Two shearing blades turn on this piece, and it also sets the gap between them. Measured from the outer face of the moving blade, that blade is 5 mm thick at the pivot and the fixed one follows to 12.04 mm; both have 7 mm bores. Behind them come a 1.6 mm washer and an M6 lock nut up to 7 mm high. Cutting puts about 5 kN across the joint between the blades. On the moving blade there is a clear seat of 7.2 mm radius. The user takes up blade wear with a spanner on the nut and a screwdriver on the other end. The joint is greased, and 8,000 are made a year.

The joint needs a hard, smooth journal with a thread behind it. I cold head it in 42CrMo4, roll the M6 thread, harden it and grind the shoulder to 6.96 mm for the 7 mm bores. The shear stress is 5,000 N / 38 mm² = 130 MPa.

The shoulder is 11.58 mm long, so it ends 0.5 mm inside the fixed blade. The nut therefore pulls the blades together, and there is travel left as they wear. A shoulder that reached the washer would fix the gap for good.

The head is 10 mm across, which fits the seat and bears on a 1.5 mm wide ring round the bore. It is 3.5 mm high, with a slot 1.2 mm wide and 1.6 mm deep to hold the screw while the nut turns. At 21.5 mm under the head, the thread passes right through the nut.

CAD program (FreeCAD, mm):

```python
"""Pivot screw."""

import FreeCAD as App
import Part
from FreeCAD import Vector

BLADE_T = 7
RIM_T = 5
GAP = 0.04
FIT = 0.04
PIVOT_D = 7
SCREW_HEAD_D, SCREW_HEAD_H, SCREW_SLOT_W, SCREW_SLOT_H, M6_BLANK = 10, 3.5, 1.2, 1.6, 5.35
SCREW_Z, SCREW_L, TAKE_UP = RIM_T + 2 * GAP, 21.5, 0.5  # the shoulder ends inside the fixed blade, so the lock nut sets the gap
SHOULDER = SCREW_Z + BLADE_T - TAKE_UP

head, shank = SCREW_HEAD_D / 2, (PIVOT_D - FIT) / 2

screw_head = Part.makeCylinder(head, SCREW_HEAD_H)
top_edges = [e for e in screw_head.Edges if e.CenterOfMass.z > SCREW_HEAD_H - 0.01]
screw_head = screw_head.makeFillet(1, top_edges)

shoulder = Part.makeCylinder(shank, SHOULDER, Vector(0, 0, -SHOULDER))
neck = Part.makeCylinder(M6_BLANK / 2, 1, Vector(0, 0, -SHOULDER - 1))
thread = Part.makeCylinder(3, SCREW_L - SHOULDER - 1, Vector(0, 0, -SCREW_L))  # M6 for the lock nut

slot = Part.makeBox(
    2 * SCREW_HEAD_D, SCREW_SLOT_W, SCREW_SLOT_H + 1,
    Vector(-SCREW_HEAD_D, -SCREW_SLOT_W / 2, SCREW_HEAD_H - SCREW_SLOT_H),
)

result = screw_head.multiFuse([shoulder, neck, thread]).cut(slot)
Part.show(result)
```
